On the grey top cover of an aerial camera, two flash sockets open in the left side, 3.5 mm either side of a common centre line, and the observer needs a dark patch on the flat top above them to find them at a glance. The patch lies on that centre line; two sunk screw heads, centred 4 mm in from the left edge and about 10 mm either side of the line, reach 6.2 mm in and must stay free, while the flat strip is 25 mm deep from front to back. Gloved hands rub over it, it carries no other load, and the yearly need is 200.

This is a marker, so it should be thin, flat and hard to catch with a glove. I cut it from 0.46 mm aluminium 5052 sheet by laser, which needs no tool, then tumble the edges and paint it black to stand out from the grey.

It measures 12.5 × 19 mm. Placed with its centre 12.5 mm in from the cover's edge, it starts at 6.25 mm and just clears the screw heads, so the cover can be taken off without lifting it. The 19 mm length spans both sockets and stays within the 25 mm strip. The corners have a 2 mm radius, because a sharp corner is where a glove would start to peel it.

It is glued down. Screws would need holes through the cover for a part that carries nothing.

CAD program (FreeCAD, mm):

```python
"""Flash plate."""

import FreeCAD as App
import Part
from FreeCAD import Vector

plate = Part.makeBox(12.5, 19, 0.46, Vector(-12.5 / 2, -19 / 2, 0))

# the four upright corner edges
corners = [
    e for e in plate.Edges
    if abs(e.Vertexes[0].Z - e.Vertexes[1].Z) > 0.1
]

result = plate.makeFillet(2, corners)
Part.show(result)
```
